Over the camera and lamps of a toy quadcopter goes a removable nose cover, which must come off for repair without opening the rest of the body. Datum: ground level at the craft's centre, nose toward −y, with the body's front at y −84.8. The cover rests on the lower shell at z 14. Round the lamps that shell rises to z 19, from |x| 14.5 outward at its foot and from 21 at its top. Behind, the top shell's edge, taken at z 14, lies at y −75.6 in the middle and at y −58.9 between |x| 18.6 and 26.5, and leans 0.6° away from the cover going up.

Screws of 1.7 × 6 mm come from below at (±17, −73), in cups bored 3.8 mm with their seats at z 14 and the heads 1 mm lower. The camera's flange, 22 mm wide at y −78.2 to −77 with its top at z 13.8, is loose upward and needs holding. Knocks from walls are common. 100,000 a year.

Two screws from below are enough, so the cover lifts straight off and leaves the camera free. It is an ABS moulding with 1.0 mm sides and a 1.2 mm roof, since it has to take knocks.

Bosses of 3.7 mm reach down to z 14 and drop into the lower shell's cups, which locate the cover before the screws bite. Two short ribs at |x| 6 to 6.9 end at z 13.85, just 0.05 mm above the camera's flange, so closing the cover also secures the camera.

The lower edge steps up over the lamps to match the shell. The rear edge has 0.25 mm of gap at its foot, which is at z 19 on the flanks, and leans away from the top shell going up, to 0.4 mm at the crown, so the cover does not jam as it is lifted.

On each shoulder is a shallow round dish, 7.4 mm across and 0.5 deep, in a raised rim.

The part in build123d (millimetres):

```python
"""Nose cover."""

import functools
import math
from build123d import *

WALL = 1.0
ROOF_WALL = 1.0
NOSE_WALL = 1.2
RIB = 0.9
RIB_DRAFT = math.tan(math.radians(0.6))
SEAM = 0.4
PILOT_D = 1.35
BOSS_D = 3.7
LEAD_IN = 0.3
BELLY = 1
PARTING = 14
LEAN_TOP = 34
FLOOR = BELLY + WALL
PLAN = [(12.5, -84.8, 4), (28.7, -71, 8), (31.3, -54, 40), (32.6, -33, 14), (22.6, -20.5, 6), (21.2, 47.8, 8), (21.5, 61.5, 3)]
PLAN_ABOVE = [(12.2, -84, 3.5), (28, -70.6, 7.5), (28.6, -54, 40), (28.2, -32, 12), (21.8, -21.5, 6), (19.4, 47.8, 8), (12.6, 58.7, 3)]
FLANK_X = (18.5, 23, 28, 34)
CREASE_BLEND, ROOF_EDGE_R = 1.5, 1.3
ROOF = [
    (-90, 19.8, 11.0, 19.3, 0.18, 17.3, 16.2, 14.9, 12.0),
    (-76, 25.5, 12.3, 24.9, 0.24, 22.4, 21.6, 20.4, 16.8),
    (-62, 29.2, 13.0, 28.5, 0.28, 25.6, 25.0, 23.8, 19.0),
    (-48, 31.2, 13.4, 30.5, 0.26, 28.0, 27.3, 25.8, 20.5),
    (-34, 32.0, 13.9, 31.4, 0.20, 29.8, 28.4, 26.2, 21.0),
    (-20, 32.0, 14.0, 31.5, 0.20, 30.3, 28.6, 26.3, 22.0),
    (-6, 31.7, 14.1, 31.3, 0.24, 29.9, 28.2, 26.0, 23.0),
    (8, 31.2, 14.1, 30.8, 0.30, 29.2, 27.4, 25.3, 22.6),
    (22, 30.6, 14.1, 30.2, 0.32, 28.5, 26.6, 24.4, 21.7),
    (36, 30.0, 14.1, 29.6, 0.34, 27.8, 25.7, 23.4, 20.7),
    (50, 29.3, 14.1, 28.9, 0.36, 27.0, 24.8, 22.4, 19.5),
    (64, 28.1, 14.0, 27.7, 0.38, 25.7, 23.4, 20.9, 17.9),
]
NOSE = [(36, -92, 0), (36, -69, 0), (26.5, -59, 5), (18.6, -59, 5.5), (13, -75.7, 1.5)]
BROW_TOP, BROW_X = 19, (14.5, 21)  # the lower shell rises round the lights
DISH_AT, DISH_TILT, DISH_D, DISH_DEPTH, DISH_RIM_D, DISH_FOOT = (23, -66.8, 25.2), (9, 7), 7.4, 0.5, 9.6, (12.4, 2.4)  # foot: diameter, and depth under the rim
NOSE_SCREW = (17, -73, 14, 22)
CAMERA_BACK = -77
CAMERA_Z = (FLOOR, 13.8)


def mirrored(half):
    return [*half, *[(-x, y, r) for x, y, r in reversed(half)]]


def either_side(*places):
    return [(side * x, *rest) for x, *rest in places for side in (1, -1)]


def outline(corners, z=0.0, inset=0.0):
    """The closed outline through corners (x, y, radius), anticlockwise, moved inward by inset."""
    ends = []
    for k, (x, y, radius) in enumerate(corners):
        here = Vector(x, y, z)
        before, after = (Vector(*corners[(k + step) % len(corners)][:2], z) for step in (-1, 1))
        a, b = (here - before).normalized(), (after - here).normalized()
        turn = math.atan2(a.cross(b).Z, a.dot(b))
        inward = Vector(-a.Y - b.Y, a.X + b.X).normalized()
        here += inward * (inset / math.cos(turn / 2))
        r = max(radius - math.copysign(1, turn) * inset, 0.2) if radius else 0
        reach, bulge = r * math.tan(abs(turn) / 2), math.copysign(r / math.cos(turn / 2) - r, turn)
        ends.append((here - a * reach, here + inward * bulge, here + b * reach, r))
    edges = []
    for (start, middle, end, r), following in zip(ends, ends[1:] + ends[:1]):
        if r:
            edges.append(Edge.make_three_point_arc(start, middle, end))
        edges.append(Edge.make_line(end, following[0]))
    return Wire(edges)


def stack(corners, *levels):
    """A solid through one outline at levels of (height, inset): walls with their draft and bevels."""
    return Solid.make_loft([outline(corners, z, inset) for z, inset in levels], ruled=True)


def rectangle(x0, y0, x1, y1, radius=0):
    (x0, x1), (y0, y1) = sorted((x0, x1)), sorted((y0, y1))
    return [(x0, y0, radius), (x1, y0, radius), (x1, y1, radius), (x0, y1, radius)]


def rib(x0, y0, x1, y1, root, tip):
    """A rib or notch that has this size at its tip and grows toward its root."""
    return stack(rectangle(x0, y0, x1, y1), *sorted([(tip, 0), (root, -RIB_DRAFT * abs(tip - root))]))


def turned(*profile):
    """A solid of revolution about z through (radius, z), closed on the axis."""
    points = [(0, profile[0][1]), *profile, (0, profile[-1][1])]
    points = [p for k, p in enumerate(points) if k == 0 or p != points[k - 1]]
    return Solid.revolve(Face(Wire.make_polygon([(r, 0, z) for r, z in points])), 360, Axis.Z)


def boss(d, root, tip):
    """A boss or bore that has this diameter at its tip and grows toward its root."""
    return turned((d / 2 + RIB_DRAFT * abs(tip - root), root), (d / 2, tip))


def seat(mouth, end, d, taper=0.0):
    """A blind hole with a lead-in at its mouth."""
    step = math.copysign(LEAD_IN, end - mouth)
    return turned((d / 2 + LEAD_IN * 0.7, mouth), (d / 2, mouth + step), (d / 2 - taper * abs(end - mouth), end))


def pilot(mouth, end):
    """The hole that a tapping screw forms its thread in."""
    return seat(mouth, end, PILOT_D + 0.06, RIB_DRAFT)


def along(profile, y0, y1):
    """A profile of (x, z) drawn out along y."""
    return Solid.extrude(Face(Wire.make_polygon([(x, y0, z) for x, z in profile])), (0, y1 - y0, 0))


@functools.cache
def roof(depth=0.0):
    """All that lies under the fuselage's top surface, or under a surface that much deeper."""
    sections = []
    for k, (y, crown, crease_x, crease_z, slope, *flank) in enumerate(ROOF):
        a, b = ROOF[max(k - 1, 0)], ROOF[min(k + 1, len(ROOF) - 1)]
        fall = (b[1] - a[1]) / (b[0] - a[0])
        xs, zs = (crease_x, crease_x + CREASE_BLEND, *FLANK_X), (crease_z, crease_z - slope * CREASE_BLEND, *flank)
        slopes = [slope, *[(zs[i - 1] - zs[min(i + 1, 5)]) / (xs[min(i + 1, 5)] - xs[i - 1]) for i in range(1, 6)]]
        zs = [z - depth * math.hypot(1, s, fall) for z, s in zip(zs, slopes)]
        middle = Vector(0, y, 2 * (crown - depth * math.hypot(1, fall)) - zs[0])
        edges = [Edge.make_bezier((-crease_x, y, zs[0]), middle, (crease_x, y, zs[0]))]
        for side in (1, -1):
            points = [Vector(side * x, y, z) for x, z in zip(xs, zs)]
            edges.append(Edge.make_spline(points, [(points[0] - middle) / 14, Vector(side, 0, -slopes[-1] * 1.2)], parameters=[0, 1.5, 5, 9.5, 14.5, 20.5], scale=False))
            edges.append(Edge.make_line((side * xs[-1], y, zs[-1]), (side * xs[-1], y, 0)))
        sections.append(Wire([*edges, Edge.make_line((-xs[-1], y, 0), (xs[-1], y, 0))]))
    return Solid.make_loft(sections)


@functools.cache
def canopy(wall=0.0, roof_wall=0.0):
    """Head and spine above the parting; with walls, the room inside them."""
    sides = Solid.make_loft([outline(mirrored(PLAN), PARTING, wall), outline(mirrored(PLAN_ABOVE), LEAN_TOP, wall * 1.08)], ruled=True)
    body = (sides & roof(roof_wall)).solid()
    if wall:
        return body
    top = [edge for face in body.faces() if face.normal_at().Z > 0.6 for edge in face.edges()]
    return body.fillet(ROOF_EDGE_R, [edge for edge in top if sum(edge.is_same(other) for other in top) == 1])


def nose_room(inset=0.0, lean=0.0):
    """What the nose cover and the brows take of the fuselage; lean is the draft of its edge."""
    return stack(mirrored(NOSE), (PARTING, inset), (LEAN_TOP, inset + lean * (LEAN_TOP - PARTING)))


def brows():
    """What the lower shell takes above the parting, round the two lights."""
    return [along([(side * BROW_X[0], PARTING), (side * 40, PARTING), (side * 40, BROW_TOP), (side * BROW_X[1], BROW_TOP)], -95, -55) for side in (1, -1)]


def screw_bosses(screw, root):
    return [boss(BOSS_D, root, height).moved(Location((x, y))) for x, y, height, _ in either_side(screw)]


def screw_pilots(*screws):
    return [pilot(height, end).moved(Location((x, y))) for x, y, height, end in either_side(*screws)]


with BuildPart() as hanging:
    add(screw_bosses(NOSE_SCREW, LEAN_TOP))
    for side in (1, -1):  # hold the camera's flange down
        add(rib(side * 6, CAMERA_BACK - 2.5, side * (6 + RIB), CAMERA_BACK + 0.3, LEAN_TOP, CAMERA_Z[1] + 0.05))
    add(roof(ROOF_WALL / 2), mode=Mode.INTERSECT)
places = [Location((x, y, z), (DISH_TILT[0], math.copysign(DISH_TILT[1], x), 0)) for x, y, z in either_side(DISH_AT)]
with BuildPart() as rims:  # the two raised eyes on the shoulders
    with Locations(*places):
        add(turned((DISH_FOOT[0] / 2, -DISH_FOOT[1]), (DISH_RIM_D / 2 + 0.4, -0.35), (DISH_RIM_D / 2 - 0.3, 0)))
    add(Solid.make_loft([outline(mirrored(PLAN), PARTING, 0.3), outline(mirrored(PLAN_ABOVE), LEAN_TOP, 0.3)], ruled=True), mode=Mode.INTERSECT)
    add(roof(NOSE_WALL - 0.2), mode=Mode.SUBTRACT)
with BuildPart() as cover:
    add(canopy())
    add(canopy(WALL, NOSE_WALL), mode=Mode.SUBTRACT)
    add(rims.part)
    add(nose_room(SEAM / 8, RIB_DRAFT), mode=Mode.INTERSECT)
    add(brows(), mode=Mode.SUBTRACT)
    with Locations(*places):
        add(turned((DISH_D / 2 - 0.3, -DISH_DEPTH), (DISH_D / 2 + 0.3, DISH_DEPTH)), mode=Mode.SUBTRACT)
    add(hanging.part)
    add(screw_pilots(NOSE_SCREW), mode=Mode.SUBTRACT)

result = cover.part
```
